Design the cover that carries the drive bearing on top of a vacuum capacitor. Heights are from the end plate it stands on.

- It centres on a flange 65.94 mm across and 4 mm high. The heads of the flange's own screws, within 61.5 mm, rise to 7 mm. The plate has three M4 threads, 11.5 mm deep, on an 86 mm circle.
- The bearing is 32 mm outside and 15.9 mm high, with its lower face at 53 mm. A threaded ring, M40 × 1 and 5 mm thick, holds it from below.
- On top of the bearing the shaft has a shoulder 17 mm across and 1.5 mm high. Above it a 15 mm shaft collar leaves at the top; the customer's coupling starts at 76 mm.
- Inside, a nut flange 46 mm across rises to 44 mm, and its screw heads, within 27 mm, to 47 mm.
- It stands inside a 106 mm ring. A 6 mm tube lies beside it, with its centre 10 mm up; the tube's 11 mm cap, put on after the cover, comes within 37.4 mm of the axis.
- 450 N downward in service, 3 kN upward if the drive stalls.
- The inside must breathe. Seen by the customer; 105 °C.
- 1,000 a year.

At this volume a permanent mould pays for itself and leaves little to machine, so the dome is gravity die cast in A356. It is fed through the thick crown, then turned, drilled and painted.

The body is 71 mm across and 75 mm high, just under the coupling, with a 24 mm radius at the top. The inside tapers by 2° from 64 mm, so the core draws. At the foot a skirt of 78 mm carries three lugs, 6 mm thick, which stay within 98 mm and so inside the ring.

The 66 mm register, the M40 thread and the 32 mm bearing seat share one axis. In service the threaded ring carries the 450 N and the dome is pressed onto the plate. In a stall the bearing pushes up on a shoulder between 26 and 32 mm, about 11 MPa at 3 kN. The tapered hollow leaves room for the nut's flange, and a 2.5 mm hole lets the inside breathe.

CAD program (CadQuery, mm):

```python
"""Dome."""

from math import cos, radians, sin, sqrt, tan
import cadquery as cq

EDGE = 0.5
HEAD_D = 66
HEAD_H = 4
VENT_D = 2.5
DOME_VENT_Z = 9
BEARING_D = 32
BEARING_W = 15.9
RELIEF_W = 2
RETAINER_M, RETAINER_BORE, RETAINER_T = 40, 26, 5
DOME_D, DOME_H, DOME_R, DOME_HOLE = 71, 75, 24, 15.5
DOME_BORE, DOME_FILLET, CROWN, DRAFT = 64, 3, 22, 2
POCKET_D, POCKET_H, RACE_RELIEF = 50, 1.5, 2
SKIRT_D, LUG_W, LUG_T, LUG_PCD, LUG_AT = 78, 12, 6, 86, 90
SCREWS = 3
SCREW_M = 4
SEAT_H = DOME_H - CROWN
CLEARANCE = {3: 3.4, 4: 4.5}


def turned(x, y, angle):
    """The point (x, y) turned about the origin."""
    c, s = cos(radians(angle)), sin(radians(angle))
    return x * c - y * s, x * s + y * c


def dome_foot(height):
    """The cast skirt with its three lugs."""
    skirt_r, lug_r, side = SKIRT_D / 2, LUG_PCD / 2, LUG_W / 2
    # centre of the fillet between skirt and lug, for a lug on +x
    fillet_y = side + DOME_FILLET
    fillet_x = sqrt((skirt_r + DOME_FILLET) ** 2 - fillet_y ** 2)
    # where that fillet meets the skirt
    ratio = skirt_r / (skirt_r + DOME_FILLET)
    skirt_x, skirt_y = fillet_x * ratio, fillet_y * ratio

    outline = cq.Workplane("XY").moveTo(*turned(fillet_x, -side, LUG_AT))
    for i in range(SCREWS):
        angle = LUG_AT + 360 * i / SCREWS
        following = angle + 360 / SCREWS
        outline = (
            outline
            .lineTo(*turned(lug_r, -side, angle))
            .threePointArc(turned(lug_r + side, 0, angle), turned(lug_r, side, angle))
            .lineTo(*turned(fillet_x, side, angle))
            .tangentArcPoint(turned(skirt_x, skirt_y, angle), relative=False)
            .threePointArc(
                turned(skirt_r, 0, angle + 180 / SCREWS),
                turned(skirt_x, -skirt_y, following),
            )
            .tangentArcPoint(turned(fillet_x, -side, following), relative=False)
        )
    return outline.close().extrude(height, taper=DRAFT)


def dome_hollow():
    """The cast inside, from its mouth at z = 0."""
    ceiling, slope = SEAT_H - RETAINER_T - POCKET_H, tan(radians(DRAFT))
    cone = cq.Solid.makeCone(DOME_BORE / 2, DOME_BORE / 2 - ceiling * slope, ceiling)
    return cq.Workplane(obj=cone).faces(">Z").edges().fillet(DOME_FILLET)


def machined_bore():
    """The turned inside: head seat, pocket, retainer thread, bearing seat and shaft hole."""
    bearing_top = SEAT_H + BEARING_W
    return (
        cq.Workplane("XZ")
        .polyline([
            (0, 0),
            (HEAD_D / 2, 0),
            (HEAD_D / 2, HEAD_H + EDGE),
            (POCKET_D / 2, HEAD_H + EDGE),
            (POCKET_D / 2, SEAT_H - RETAINER_T),
            (RETAINER_M / 2, SEAT_H - RETAINER_T),
            (RETAINER_M / 2, SEAT_H),
            ((RETAINER_M + EDGE) / 2, SEAT_H),
            ((RETAINER_M + EDGE) / 2, SEAT_H + RELIEF_W),
            (BEARING_D / 2, SEAT_H + RELIEF_W),
            (BEARING_D / 2, bearing_top),
            (RETAINER_BORE / 2, bearing_top),
            (RETAINER_BORE / 2, bearing_top + RACE_RELIEF),
            (DOME_HOLE / 2, bearing_top + RACE_RELIEF),
            (DOME_HOLE / 2, DOME_H),
            (0, DOME_H),
        ])
        .close()
        .revolve(360, (0, 0, 0), (0, 1, 0))
    )


dome = (
    cq.Workplane("XZ")
    .lineTo(DOME_D / 2, 0)
    .lineTo(DOME_D / 2, DOME_H - DOME_R)
    .tangentArcPoint((DOME_D / 2 - DOME_R, DOME_H), relative=False)
    .lineTo(0, DOME_H)
    .close()
    .revolve(360, (0, 0, 0), (0, 1, 0))
)

vent = cq.Workplane("YZ").center(0, DOME_VENT_Z).circle(VENT_D / 2).extrude(DOME_D)

lug_holes = (
    cq.Workplane("XY")
    .polarArray(LUG_PCD / 2, LUG_AT, 360, SCREWS)
    .circle(CLEARANCE[SCREW_M] / 2)
    .extrude(LUG_T)
)

result = (
    dome
    .union(dome_foot(LUG_T))
    .cut(dome_hollow())
    .cut(machined_bore())
    .cut(vent)
    .cut(lug_holes)
)
```
